The see-through middle section of a tiny servo's case (20 x 8.2 mm outline, Z 6.7 to 14.8 above the base, 300,000 a year) carries everything that sets the gear centres. With X from the case middle, it holds an angle sensor at -6.0 (body 6.0 across with a flat at 2.7, front at Z 11.2, bush 1.6), steel pins at -1.7 (1.0 across, foot at Z 10.3) and 2.6 (0.8, foot at 10.5), and a motor at 6.35 (6.0 across, front at Z 12.0, nose 2.8); above them turn a 6.68 mm wheel and a 2.52 mm pinion on the pins from Z 12.2, and a 6.58 mm wheel on the sensor axis from 13.2. It also locates the covers above and below (inner walls 6.8 and 6.7 apart), holds down an 11 x 6.5 mm board centred at X -2.5 with its top at Z 5.4 and a half-round notch of 0.5 mm radius in each long edge at X 0.9, passes four 1 mm screws at ±9.1, ±3.15, and takes thumb pressure on the output and 32 N of tooth force.

Four shaft centres must agree, so one deck carries them all, and one mould half forms all four positions. I injection mould it in see-through PA6, which fills 0.7 mm walls; beside the largest wheel only 0.54 mm is left, at the end wall beside the sensor-axis wheel 0.49, between the 0.8 mm pin and the motor's seat 0.3, and outside the screw holes 0.28. The last two are strips under 1 mm wide, which fill from the thicker plastic on either side.

The deck's top is at Z 12.6. The sensor and motor seats have 0.05 mm of play for glue, while the 1.6 and 2.8 mm holes fit bush and nose without play and do the locating. With square corners the two tongue ribs beside the sensor would stand up to 0.02 mm into its body, so they are cut back to a 6.1 mm circle, which leaves the 6.05 mm seat whole. The small pinion's well opens into the motor's seat through a slit of 2.1 x 0.7 mm, so the motor's glue must be a thick one, put on near the seat's mouth, or it runs into the well. Each pin is gripped by three narrow flats, 0.03 mm tight, which give instead of stretching the boss. Raised rims round the pins stop 0.04 mm below the gears. A 3.2 mm pad under the sensor-axis wheel, partly cut away to clear the wheel beside it, takes the thumb's push.

Lips 0.6 mm high locate the upper cover at the motor's end, as the 1.0 mm pin does at the other. Four tongues reach down to Z 5.4, where they locate the lower cover and hold the board; two pointed pegs keep the board in place until then. The screws pass through 1.1 mm holes.

The model, in FreeCAD:

```python
"""Middle case."""

import math

import FreeCAD as App
import Part
from FreeCAD import Vector

LENGTH = 20.0
WIDTH = 8.2
CAP_SEAM_Z, TOP_SEAM_Z = 6.7, 14.8
WALL, DRAFT = 0.7, 0.5
TIP_ROOM = 0.15  # between a wheel and the wall, which is relieved there
CORNER_R = 0.5
PLAY, END_PLAY = 0.05, 0.04  # between pieces that locate each other, and at each thrust face
LEAD_IN, BORE_LEAD_IN = 0.2, 0.1  # at seats and rims, and at holes for pins
OUTPUT_X, CENTRES, MOTOR_CENTRES = -6.0, 4.3, 3.75
PIN_A_X = OUTPUT_X + CENTRES
PIN_B_X = PIN_A_X + CENTRES
MOTOR_X = PIN_B_X + MOTOR_CENTRES
SCREW_X, SCREW_Y, SCREW_BOSS_R = 9.1, 3.15, 1.0
SCREW_PASS_D = 1.1  # ISO 273 fine, through the middle case, in which part of the thread lies
SCREW_PLACES = [(sx * SCREW_X, sy * SCREW_Y) for sx in (-1, 1) for sy in (-1, 1)]
MOTOR_Z, POT_Z, SEAT_Z = 12.0, 11.2, 8.7  # front faces of motor and potentiometer, and the mouths of their seats
DECK_Z, WELL_Z = 12.6, 11.9  # top of the deck, and the floor of its well
THRUST_RIM = 0.3
THRUST_PAD_D = 3.2
CORING_L, CORING_W = 7.0, 6.6
LIP_H, LIP_T, LIP_LENGTH, LIP_X, END_LIP_Y = 0.6, 0.6, 2.6, 6.4, 3.6
TONGUE_W, TONGUE_Y, RIB_W, RIB_Y, RIB_SHIFT = 0.7, 2.8, 1.2, 2.72, 0.17
CAP_STEP = 0.05
# Teeth: count, module, shift, addendum
PINION_1, WHEEL_2 = (14, 0.15, 0.45, 0.95), (43, 0.15, -0.35, 1.1)
WHEEL_3 = (32, 0.2, -0.5, 0.95)
FACE_2 = 0.8
WHEEL_GAP = 0.2  # end play brings two wheels 3 x END_PLAY closer at most, and their bores let the rims tilt by 0.07
GEAR_2_Z = MOTOR_Z + WHEEL_GAP
GEAR_3_Z = GEAR_2_Z + FACE_2 + WHEEL_GAP
PIN_A_D, PIN_A_LENGTH, PIN_A_TOP_Z = 1.0, 12, 22.3
PIN_B_D, PIN_B_LENGTH, PIN_B_TOP_Z = 0.8, 8, 18.5
PIN_PRESS, PIN_SPARE, SEAT_PLAY = 0.03, 0.35, 0.01
MOTOR_D = 6.0
MOTOR_NOSE_D = 2.8
MOTOR_ROOM_D = 6.2
POT_D = 6.0
POT_FLAT = 2.7
POT_BUSH_D = 1.6
BOARD_X = -2.5
BOARD_L = 11.0
BOARD_W = 6.5
BOARD_T = 0.8
BOARD_Z = 4.6
BOARD_NOTCH_X, BOARD_NOTCH_R, PEG_POINT = 3.4, 0.5, 0.5
TONGUE_XS = [BOARD_X + side * (BOARD_L - TONGUE_W) / 2 for side in (-1, 1)]


def tip_d(teeth):
    count, module, shift, addendum = teeth
    return module * (count + 2 * (addendum + shift))


def disc(x, d, z, to_z, y=0, taper=0):
    """A round prism from z to to_z, which narrows by the taper as it goes."""
    height = abs(to_z - z)
    base, way = Vector(x, y, z), Vector(0, 0, to_z - z)
    if taper:
        return Part.makeCone(d / 2, d / 2 - height * math.tan(math.radians(taper)), height, base, way)
    return Part.makeCylinder(d / 2, height, base, way)


def block(x, y, length, width, z, to_z, taper=0):
    """A rectangular prism centred on x, y, from z to to_z, which narrows by the taper as it goes."""
    inset = abs(to_z - z) * math.tan(math.radians(taper))
    wires = []
    for level, less in ((z, 0), (to_z, inset)):
        a, b = length / 2 - less, width / 2 - less
        corners = [(-a, -b), (a, -b), (a, b), (-a, b), (-a, -b)]
        wires.append(Part.makePolygon([Vector(x + dx, y + dy, level) for dx, dy in corners]))
    return Part.makeLoft(wires, True, True)


def rounded_rectangle(length, width, r, z):
    a, b = length / 2 - r, width / 2 - r
    up = Vector(0, 0, 1)
    return Part.Wire([
        Part.makeLine(Vector(a + r, -b, z), Vector(a + r, b, z)),
        Part.makeCircle(r, Vector(a, b, z), up, 0, 90),
        Part.makeLine(Vector(a, b + r, z), Vector(-a, b + r, z)),
        Part.makeCircle(r, Vector(-a, b, z), up, 90, 180),
        Part.makeLine(Vector(-a - r, b, z), Vector(-a - r, -b, z)),
        Part.makeCircle(r, Vector(-a, -b, z), up, 180, 270),
        Part.makeLine(Vector(-a, -b - r, z), Vector(a, -b - r, z)),
        Part.makeCircle(r, Vector(a, -b, z), up, 270, 360),
    ])


def flatted(x, d, flat, z, to_z):
    """A round prism with a flat on its +X side, so far from its centre."""
    return disc(x, d, z, to_z).cut(Part.makeBox(d, d, to_z - z, Vector(x + flat, -d / 2, z)))


def room(inset, z, to_z, taper=0):
    """The inside of a case part, between its walls and screw bosses."""
    inside = block(0, 0, LENGTH - 2 * inset, WIDTH - 2 * inset, z, to_z, taper)
    return inside.cut([disc(x, 2 * SCREW_BOSS_R, z, to_z, y, -taper) for x, y in SCREW_PLACES])


def rib_pairs(places, width, inner_y, z, to_z):
    """Ribs that face each other on the broad walls at each of those X, rooted in the middle of the wall."""
    depth = (WIDTH - WALL) / 2 - inner_y
    return [block(x, side * (inner_y + depth / 2), width, depth, z, to_z, DRAFT) for x in places for side in (-1, 1)]


def pin_seat(x, d, z, depth):
    """A blind hole below z, with a lead-in. Three narrow flats grip the pin and give, so that the boss round it is hardly stretched."""
    r = (d + SEAT_PLAY) / 2
    corner_r = d - PIN_PRESS  # twice the distance to a flat
    corners = [
        Vector(x + corner_r * math.cos(math.radians(a)), corner_r * math.sin(math.radians(a)), z - depth)
        for a in (0, 120, 240)
    ]
    triangle = Part.Face(Part.makePolygon(corners + corners[:1])).extrude(Vector(0, 0, depth))
    seat = disc(x, 2 * r, z - depth, z).common(triangle)
    lead_in = Part.makeCone(r - PIN_PRESS, r - PIN_PRESS + BORE_LEAD_IN, BORE_LEAD_IN, Vector(x, 0, z - BORE_LEAD_IN))
    return seat.fuse(lead_in)


inset = (TOP_SEAM_Z - CAP_SEAM_Z) * math.tan(math.radians(DRAFT))
case = Part.makeLoft([
    rounded_rectangle(LENGTH, WIDTH, CORNER_R, CAP_SEAM_Z),
    rounded_rectangle(LENGTH - 2 * inset, WIDTH - 2 * inset, CORNER_R - inset, TOP_SEAM_Z),
], True, True)
case = case.cut(room(WALL, CAP_SEAM_Z, SEAT_Z, DRAFT))
# The end wall is relieved for the motor
case = case.cut(disc(MOTOR_X, MOTOR_ROOM_D, CAP_SEAM_Z, SEAT_Z, taper=DRAFT))

# Seats for potentiometer and motor, with a gap for glue and a lead-in, cored out between them
case = case.cut(flatted(OUTPUT_X, POT_D + PLAY, POT_FLAT + PLAY / 2, SEAT_Z, POT_Z))
case = case.cut(disc(MOTOR_X, MOTOR_D + PLAY, SEAT_Z, MOTOR_Z))
for x, d in ((OUTPUT_X, POT_D), (MOTOR_X, MOTOR_D)):
    cone = Part.makeCone((d + PLAY) / 2 + LEAD_IN, d / 2 - 2 * LEAD_IN, 3 * LEAD_IN, Vector(x, 0, SEAT_Z))
    case = case.cut(cone.common(room(WALL + PLAY, SEAT_Z, SEAT_Z + 3 * LEAD_IN)))
pocket = block((OUTPUT_X + MOTOR_X) / 2, 0, CORING_L, CORING_W, SEAT_Z, POT_Z, DRAFT)
for x, d in ((OUTPUT_X, MOTOR_D), (MOTOR_X, MOTOR_D), (PIN_A_X, PIN_A_D), (PIN_B_X, PIN_A_D)):
    pocket = pocket.cut(disc(x, d + 2 * WALL, SEAT_Z, POT_Z, taper=-DRAFT))
case = case.cut(pocket)

# Gear room over the deck, relieved for wheel 3, with a pad that takes the push on the horn before the potentiometer does
case = case.cut(room(WALL, TOP_SEAM_Z, DECK_Z, DRAFT))
case = case.cut(disc(OUTPUT_X, tip_d(WHEEL_3) + 2 * TIP_ROOM, TOP_SEAM_Z, DECK_Z, taper=DRAFT))
case = case.fuse(disc(OUTPUT_X, THRUST_PAD_D, DECK_Z, GEAR_3_Z - END_PLAY)).removeSplitter()

# The potentiometer's bush and the motor's nose fit their holes without play, and so set the centres
for x, d, mouth_z in ((OUTPUT_X, POT_BUSH_D, POT_Z), (MOTOR_X, MOTOR_NOSE_D, MOTOR_Z)):
    case = case.cut(disc(x, d, mouth_z, TOP_SEAM_Z))
    case = case.cut(Part.makeCone(d / 2 + BORE_LEAD_IN, d / 2, BORE_LEAD_IN, Vector(x, 0, mouth_z)))

# Well for wheel 2 and its pinion, with a thrust face round each pin
for x, teeth in ((PIN_A_X, WHEEL_2), (PIN_B_X, PINION_1)):
    case = case.cut(disc(x, tip_d(teeth) + 2 * TIP_ROOM, WELL_Z, TOP_SEAM_Z))
slot_w = POT_BUSH_D - 2 * TIP_ROOM
case = case.cut(Part.makeBox(CENTRES, slot_w, TOP_SEAM_Z - WELL_Z, Vector(PIN_A_X - CENTRES, -slot_w / 2, WELL_Z)))
thrust_z = GEAR_2_Z - END_PLAY
for x, d, end_z in ((PIN_A_X, PIN_A_D, PIN_A_TOP_Z - PIN_A_LENGTH), (PIN_B_X, PIN_B_D, PIN_B_TOP_Z - PIN_B_LENGTH)):
    case = case.fuse(disc(x, d + 2 * THRUST_RIM, WELL_Z, thrust_z)).removeSplitter()
    case = case.cut(pin_seat(x, d, thrust_z, thrust_z - end_z + PIN_SPARE))

# Ribs that run on as lips: they locate the top case at the motor's end, as pin A does at the output's
lip_x, lip_y = (size / 2 - WALL - PLAY - LIP_T / 2 for size in (LENGTH, WIDTH))
for z, to_z, more, taper in ((DECK_Z, TOP_SEAM_Z, 2 * PLAY, 0), (TOP_SEAM_Z, TOP_SEAM_Z + LIP_H, 0, 10)):
    ribs = [block(LIP_X, side * (lip_y + more / 2), LIP_LENGTH, LIP_T + more, z, to_z, taper) for side in (-1, 1)]
    ribs.append(block(lip_x + more / 2, 0, LIP_T + more, END_LIP_Y, z, to_z, taper))
    case = case.fuse(ribs).removeSplitter()

# Ribs that run on as tongues: they locate the cap and hold the board down
tongue_t = WIDTH / 2 - CAP_STEP - WALL - PLAY - TONGUE_Y
ribs = rib_pairs([x - RIB_SHIFT for x in TONGUE_XS], RIB_W, RIB_Y, POT_Z, CAP_SEAM_Z)
# Square corners would stand up to 0.02 into the potentiometer, so they are cut back clear of its seat
clearance = disc(OUTPUT_X, POT_D + 2 * PLAY, CAP_SEAM_Z, POT_Z)
case = case.fuse([rib.cut(clearance) for rib in ribs]).removeSplitter()
tongues = [
    block(x, side * (TONGUE_Y + tongue_t / 2), TONGUE_W, tongue_t, BOARD_Z + BOARD_T, CAP_SEAM_Z)
    for x in TONGUE_XS for side in (-1, 1)
]
case = case.fuse(tongues).removeSplitter()

# Two pointed half-round pegs, snug in the board's notches, keep it in place until the cap is on
peg_x = BOARD_X + BOARD_NOTCH_X
case = case.fuse(rib_pairs([peg_x], RIB_W, RIB_Y, POT_Z, CAP_SEAM_Z)).removeSplitter()
inside = Part.makeBox(LENGTH, BOARD_W, CAP_SEAM_Z, Vector(-LENGTH / 2, -BOARD_W / 2, 0))
for y in (-BOARD_W / 2, BOARD_W / 2):
    peg = disc(peg_x, 2 * BOARD_NOTCH_R, BOARD_Z, CAP_SEAM_Z, y)
    point = Part.makeCone(BOARD_NOTCH_R - LEAD_IN, BOARD_NOTCH_R, PEG_POINT, Vector(peg_x, y, BOARD_Z - PEG_POINT))
    case = case.fuse(peg.fuse(point).common(inside))
case = case.removeSplitter()
for x, y in SCREW_PLACES:
    case = case.cut(disc(x, SCREW_PASS_D, 0, TOP_SEAM_Z, y))

result = case.removeSplitter()
Part.show(result)
```
